- Covers the motors and belts on a robot's outer link; it is lifted off for service.
- Datum: elbow axis on the link's ledge, x toward the vertical spindle at x 275.
- Ledge outline: radius 59 mm round the elbow, 45 mm round the spindle, joined by tangents. An 8 mm rim stands 2.8 mm inside it, with M3 threads 45 and 215 mm along each flank, 4 mm up.
- Inside: motors up to 142 mm high as far as x 107; one 60 mm square motor, 176 mm high, at x 173 to 233.
- A fixed plate for cables, x 31 to 153 and 62 mm wide with corners of 8 mm radius, has its top at 152 mm and must show through.
- A separate hood continues round the spindle from 187 mm up. Inside, it is a half circle of 38.2 mm radius with a flat back at x 167.5.
- Swings at up to 960°/s, with both arm joints turning. 20 a year.

The shape is closed, curved both ways and needed 20 times a year, so a mould can't pay. It is printed in PA12 powder, which needs no supports inside, and painted. The wall is 2.5 mm: with the rim 2.8 mm inside the ledge, that leaves 0.3 mm to slip it on. Printed PA12 can be out by 0.3%, though: 1.1 mm over the foot's inner length of 374 mm, where the play is 0.6 mm in all. If a cover comes out short, its ends are sanded inside by up to 0.3 mm each and its screw holes eased. Beside the tower, above the roof, the flanks are solid and up to 9 mm thick.

The roof lies at 152 mm, level with the cable plate and 7.5 mm clear of the motors. A window 0.5 mm larger all round than the plate lets the cover rise while the cables stay plugged in. One motor is taller than the roof, so the front grows into a tower round it and the spindle. The flanks sweep up to meet the tower.

At the seam a tongue 10 mm high and 1.9 mm thick stands inside the hood, to be bonded. Its top has only 0.25 mm of play along x, and 0.3% of its 145 mm is 0.4 mm, so where it binds it is sanded outside until the hood slips on.

Four M3 screws hold the foot. A flared lip hides the joint with the ledge; it is cut away at the screws' heads and fades out at both ends, where the printer has no more length.

The model, in FreeCAD:

```python
"""Arm cover. The link's ledge, the brief's zero height, lies at z = 258 here."""

import math

import FreeCAD as App
import Part
from FreeCAD import Vector

UP = Vector(0, 0, 1)


def polar(r, angle):
    return r * math.cos(math.radians(angle)), r * math.sin(math.radians(angle))


CLEAR = {2.5: 2.9, 3: 3.4, 4: 4.5, 5: 5.5, 6: 6.6, 8: 9}
SINK = {2.5: 5.2, 3: 6.5, 4: 8, 5: 10, 6: 11, 8: 15}  # counterbores
LINK_2 = 275
PLATE_STEP = 258
PLATE_TOP = 266
REAR_R = 59
NOSE_R = 45
COVER_EDGE, COVER_WALL, COVER_TOP, COVER_SEAM, COVER_LAP, COVER_TAPER, HOOD_BACK = 6, 2.5, 410, 445, 10, 1.2, 165  # the seam is a bonded lap
TOWER_R, TOWER_TOP, SCOOP_X, SCOOP_LOW, LAP_R = (42, 39.5), 576, 200, 330, 38.1  # above the seam, the tower is the hood
SKIRT_SCREWS = (45, 215)
SKIRT_FLARE, SKIRT_H = 4, 12
LEAD_PLATE = ((31, 153), 62, 3)
LEAD_PLATE_R = 8
LEAD_PLATE_GAP = 0.5


def line(a, b):
    return Part.LineSegment(a, b).toShape()


def arc(a, b, c):
    return Part.Arc(a, b, c).toShape()


def prism(wire, direction):
    return Part.Face(wire).extrude(direction)


def hole(d, z, frame):
    z0, z1 = z
    return Part.makeCylinder(d / 2, z1 - z0, Vector(0, 0, z0)).transformed(frame.toMatrix())


def egg(r0, r1, length, z, x=0):
    """Two circles on the x axis and their tangents."""
    a = math.degrees(math.acos((r0 - r1) / length))
    (x0, y0), (x1, y1) = polar(r0, a), polar(r1, a)
    rear_low, rear_high = Vector(x + x0, -y0, z), Vector(x + x0, y0, z)
    nose_low, nose_high = Vector(x + length + x1, -y1, z), Vector(x + length + x1, y1, z)
    return Part.Wire([
        line(rear_low, nose_low),
        arc(nose_low, Vector(x + length + r1, 0, z), nose_high),
        line(nose_high, rear_high),
        arc(rear_high, Vector(x - r0, 0, z), rear_low),
    ])


def tapered_egg(r0, r1, length, z, height, taper, x=0):
    """An egg that draws in by the taper angle on its way up."""
    lean = height * math.tan(math.radians(taper))
    return Part.makeLoft([egg(r0, r1, length, z, x), egg(r0 - lean, r1 - lean, length, z + height, x)], True, True)


def dee(r, back, corner, z, x=0):
    """A half circle toward +x on a square back with rounded corners."""
    c, k = corner, corner * (1 - math.sqrt(0.5))
    p = [Vector(px, py, z) for px, py in (
        (x, r), (back + c, r), (back, r - c), (back, c - r), (back + c, -r), (x, -r))]
    return Part.Wire([
        line(p[0], p[1]),
        arc(p[1], Vector(back + k, r - k, z), p[2]),
        line(p[2], p[3]),
        arc(p[3], Vector(back + k, k - r, z), p[4]),
        line(p[4], p[5]),
        arc(p[5], Vector(x + r, 0, z), p[0]),
    ])


def skirt_frames():
    """The cover's screws on the outer link's flanks; z points outward from the face of the link's rim."""
    a = math.degrees(math.acos((REAR_R - NOSE_R) / LINK_2))
    inset = REAR_R - COVER_WALL - 0.3
    outward = App.Rotation(Vector(0, 1, 0), 90)
    return [
        App.Placement(Vector(0, 0, 0), App.Rotation(UP, s * a))
        * App.Placement(Vector(inset, -s * x, (PLATE_STEP + PLATE_TOP) / 2), outward)
        for x in SKIRT_SCREWS for s in (-1, 1)
    ]


def scoop(drop):
    """What the cover's flanks give up to the tower: a curve from the hood down to the nose."""
    x, z, nose = SCOOP_X - drop, SCOOP_LOW - drop, LINK_2 + NOSE_R + 5
    y, top = REAR_R + 5, COVER_SEAM + 30
    start, end = Vector(x, y, top), Vector(nose, y, z)
    curve = Part.BSplineCurve()
    curve.interpolate(
        Points=[start, Vector(x + 38, y, z + 48), end],
        InitialTangent=Vector(0, 0, -1),
        FinalTangent=Vector(1, 0, -0.1),
    )
    corner = Vector(nose, y, top)
    side = Part.Wire([curve.toShape(), line(end, corner), line(corner, start)])
    return prism(side, Vector(0, -2 * y, 0))


def cover_skin(wall=0):
    """The outer link's cover as one solid, or the room inside it."""
    low, rear, nose = PLATE_STEP - bool(wall), REAR_R - wall, NOSE_R - wall
    top = COVER_TOP - wall
    skin = tapered_egg(rear, nose, LINK_2, PLATE_TOP, top - PLATE_TOP, COVER_TAPER)
    skin = skin.makeFillet(COVER_EDGE - wall, [e for e in skin.Edges if e.CenterOfMass.z > top - 0.01])
    skin = skin.fuse(prism(egg(rear, nose, LINK_2, low), UP * (PLATE_TOP - low))).removeSplitter()
    if not wall:
        skin = skin.fuse(hood_rim()).removeSplitter()
    skin = skin.cut(scoop(wall + 2 * bool(wall)))
    back = HOOD_BACK + COVER_WALL if wall else HOOD_BACK + 2
    tower = Part.makeLoft(
        [dee(r - wall, back, 4, z, LINK_2) for r, z in zip(TOWER_R, (SCOOP_LOW - 12 - wall, TOWER_TOP - wall))],
        True, True)
    return skin.fuse(tower).removeSplitter()


def hood_rim():
    """The cover's flanks carried up behind the tower."""
    start = COVER_TOP - 2 * COVER_EDGE
    lean = (start - PLATE_TOP) * math.tan(math.radians(COVER_TAPER))
    rim = tapered_egg(REAR_R - lean, NOSE_R - lean, LINK_2, start, COVER_SEAM + 1 - start, COVER_TAPER)
    r, y, low, high = 16, 2 * REAR_R, COVER_TOP - 1, COVER_SEAM + 50
    k = r * (1 - math.sqrt(0.5))
    p = [Vector(px, y, pz) for px, pz in (
        (-100, low), (HOOD_BACK - r, low), (HOOD_BACK, low + r), (HOOD_BACK, high), (-100, high))]
    behind = Part.Wire([
        line(p[0], p[1]),
        arc(p[1], Vector(HOOD_BACK - k, y, low + k), p[2]),
        line(p[2], p[3]),
        line(p[3], p[4]),
        line(p[4], p[0]),
    ])
    rim = rim.cut(prism(behind, Vector(0, -2 * y, 0)))
    return rim.cut(Part.makeBox(HOOD_BACK - 12 + 100, 2 * y, COVER_TOP, Vector(-100, -y, 0)))


def cover_lap():
    """The tongue that the hood is bonded over, on a ledge inside the tower."""
    ledge, tongue, room = [
        prism(dee(LAP_R - inset, HOOD_BACK + COVER_WALL + inset, 4, COVER_SEAM + z0, LINK_2), UP * (z1 - z0))
        for inset, z0, z1 in ((-0.7, -5, 0), (0.1, 0, COVER_LAP), (2, -5, COVER_LAP))
    ]
    return ledge.fuse(tongue).removeSplitter().cut(room)


def cover_skirt():  # the lip that flares at the cover's foot; it runs out at both ends, where the printer has no more room
    back = SKIRT_FLARE - 0.4
    skirt = tapered_egg(REAR_R + SKIRT_FLARE, NOSE_R + SKIRT_FLARE, LINK_2 - 2 * back, PLATE_STEP, SKIRT_H, 20, back)
    return skirt.cut(prism(egg(REAR_R - 1, NOSE_R - 1, LINK_2, PLATE_STEP), UP * SKIRT_H))


cover = cover_skin().cut(Part.makeBox(600, 300, 300, Vector(-150, -150, COVER_SEAM)))
cover = cover.cut(cover_skin(COVER_WALL))
cover = cover.fuse(cover_lap()).removeSplitter()
cover = cover.fuse(cover_skirt()).removeSplitter()

(x0, x1), w, _ = LEAD_PLATE
window = Part.makeBox(
    x1 - x0 + 2 * LEAD_PLATE_GAP, w + 2 * LEAD_PLATE_GAP, 6,
    Vector(x0 - LEAD_PLATE_GAP, -w / 2 - LEAD_PLATE_GAP, COVER_TOP - 5))
window = window.makeFillet(LEAD_PLATE_R + LEAD_PLATE_GAP, [e for e in window.Edges if e.BoundBox.ZLength > 1])
cover = cover.cut(window)

for frame in skirt_frames():
    cover = cover.cut(hole(CLEAR[3], (0, 4), frame))
    cover = cover.cut(hole(SINK[3], (COVER_WALL + 0.3, 10), frame))

result = cover.removeSplitter()
Part.show(result)
```
